Job: cap one end of a stator tooth so that a needle can wind a coil round it without touching iron. Twelve teeth, two ends each: 240,000 a year.

Origin is the motor axis, y along the tooth, z up from the end of the iron. The tooth is 10 wide from y = 43.5 to 54. Its tip widens to the 82 bore, leaving slot mouths 3 wide on either side, and these must stay open. The yoke runs from 54 to 61 and has a 2.5 hole at y = 56.5. Slot liners 0.55 thick go in before this part. They cover the flanks of the tooth and stand 2 proud of the iron.

The coil lies between y = 44.1 and 53.4. Over the tooth it builds up 4.7 at the inner side and 7.2 at the outer. Its two wire ends rise at x = ±6.5, y = 51.5. At one end of the motor a flat connection board rests at z = 11. The winding runs at about 115 °C on 200 V. The coil holds the part down once wound.

At 240,000 a year this is a moulding. PBT with 30% glass in a V0 grade stays stiff under wire tension at 115 °C. The mould parts on the face that lies on the iron.

A saddle 3 high bridges the tooth, with 1 radii where the wire turns. A window through it leaves sides 1.2 to 1.4 thick below those radii instead of one solid block.

Two guides hold the turns. The inner one is 9 high against a coil top of 3 + 4.7 = 7.7, and its ends finish flush with the slot mouths. The outer one is 11 high against 10.2, so the board rests on plastic and clears the copper. It is 27 wide and 1.8 thick, with a notch in the middle.

A foot on the yoke steadies the outer guide. Under it a tapered peg, 2.3 at its root, drops into the 2.5 hole and places the part until the coil traps it. The peg alone would let it turn; the liner ends on both sides of the saddle stop that, so the saddle is no wider than the tooth.

The model, in OpenSCAD:

```openscad
// Tooth insulator.

$fn = 96;

EDGE_BREAK = 0.3;
INNER_DRAFT = 3;
TEETH = 12;
STATOR_BORE = 82;
HALF_SLOT = 180 / TEETH;
TOOTH_WIDTH = 10;
TOOTH_NECK = 43.5;
TOOTH_ROOT = 54;
TIP_HEIGHT = 1.4;
SLOT_MOUTH = 3;
PEG_HOLE = 2.5;
PEG_AT = 56.5;
INSULATOR_WALL = 1.8;
INSULATOR_WIDTH = 27;
INSULATOR_BACK = 59;
INSULATOR_DRAFT = 0.75;
SADDLE_HEIGHT = 3;
SADDLE_RADIUS = 1;
OUTER_GUIDE = 11;
INNER_GUIDE = 9;
GUIDE_NOTCH = 4;

eps = 0.01;

function rotated(point, degrees) = [
    point[0] * cos(degrees) - point[1] * sin(degrees),
    point[0] * sin(degrees) + point[1] * cos(degrees)
];

MOUTH_CORNER = rotated([-SLOT_MOUTH / 2, STATOR_BORE / 2], -HALF_SLOT);
TIP_CORNER = rotated([-SLOT_MOUTH / 2, STATOR_BORE / 2 + TIP_HEIGHT], -HALF_SLOT);

wall = INSULATOR_WALL;
half = TOOTH_WIDTH / 2;

// Rounded block on z = 0 that narrows upwards by the draft angle
module drafted_block(width, depth, radius, height, draft) {
    hull()
        for (x = [-1, 1], y = [-1, 1])
            translate([x * (width / 2 - radius), y * (depth / 2 - radius), 0])
                cylinder(h = height, r1 = radius, r2 = radius - height * tan(draft));
}

// Extrudes an XZ profile from y = back towards -y
module extrude_forward(back, length) {
    translate([0, back, 0])
        rotate([90, 0, 0])
            linear_extrude(length)
                children();
}

module round_corners(radius) {
    offset(r = radius) offset(delta = -radius) children();
}

// Saddle under the end turns, with its window
module saddle() {
    top_half = half - SADDLE_HEIGHT * tan(INSULATOR_DRAFT);
    below = 2 * SADDLE_RADIUS;
    low_half = half + below * tan(INSULATOR_DRAFT);
    difference() {
        extrude_forward(TOOTH_ROOT + 1, TOOTH_ROOT - TOOTH_NECK + 1.5)
            intersection() {
                round_corners(SADDLE_RADIUS)
                    polygon([[-low_half, -below], [low_half, -below],
                             [top_half, SADDLE_HEIGHT], [-top_half, SADDLE_HEIGHT]]);
                translate([-TOOTH_WIDTH, 0])
                    square([2 * TOOTH_WIDTH, SADDLE_HEIGHT + 1]);
            }
        translate([0, (TOOTH_NECK + TOOTH_ROOT) / 2, SADDLE_HEIGHT + eps])
            mirror([0, 0, 1])
                drafted_block(TOOTH_WIDTH - 2 * SADDLE_RADIUS - 0.4, TOOTH_ROOT - TOOTH_NECK - 1, 1,
                              SADDLE_HEIGHT + 2 * eps, INNER_DRAFT);
    }
}

module inner_guide_outline() {
    polygon([[-MOUTH_CORNER[0], MOUTH_CORNER[1]], MOUTH_CORNER, TIP_CORNER,
             [half, TOOTH_NECK], [-half, TOOTH_NECK], [-TIP_CORNER[0], TIP_CORNER[1]]]);
}

// Inner guide, on the tooth's tip; its ends are flush with the slot mouths
module inner_guide() {
    inset = INNER_GUIDE * tan(INSULATOR_DRAFT);
    bore = STATOR_BORE / 2 + EDGE_BREAK;
    difference() {
        hull() {
            linear_extrude(eps)
                inner_guide_outline();
            translate([0, 0, INNER_GUIDE - eps])
                linear_extrude(eps)
                    offset(delta = -inset)
                        inner_guide_outline();
        }
        translate([0, 0, -eps])
            cylinder(h = INNER_GUIDE + 2 * eps, r1 = bore, r2 = bore + inset, $fn = 720);
    }
}

module guide_notch() {
    floor_z = SADDLE_HEIGHT + 1;
    top_z = OUTER_GUIDE + 2;
    top_half = GUIDE_NOTCH / 2 + 0.5 * (top_z - floor_z) / (OUTER_GUIDE - floor_z);
    extrude_forward(TOOTH_ROOT + wall + eps, wall + 2 * eps)
        round_corners(1)
            polygon([[-GUIDE_NOTCH / 2, floor_z], [GUIDE_NOTCH / 2, floor_z],
                     [top_half, top_z], [-top_half, top_z]]);
}

// Outer guides, on a foot that lies on the yoke
module outer_guides() {
    translate([0, (TOOTH_ROOT + 1 + INSULATOR_BACK) / 2, 0])
        drafted_block(INSULATOR_WIDTH / 2, INSULATOR_BACK - TOOTH_ROOT - 1, 0.8, wall, INNER_DRAFT);
    difference() {
        translate([0, TOOTH_ROOT + wall / 2, 0])
            drafted_block(INSULATOR_WIDTH, wall, 0.5, OUTER_GUIDE, INSULATOR_DRAFT);
        guide_notch();
    }
}

// Peg into the yoke
module peg() {
    translate([0, PEG_AT, -wall])
        cylinder(h = wall, r1 = PEG_HOLE / 2 - 0.3, r2 = PEG_HOLE / 2 - 0.1);
}

union() {
    saddle();
    inner_guide();
    outer_guides();
    peg();
}
```
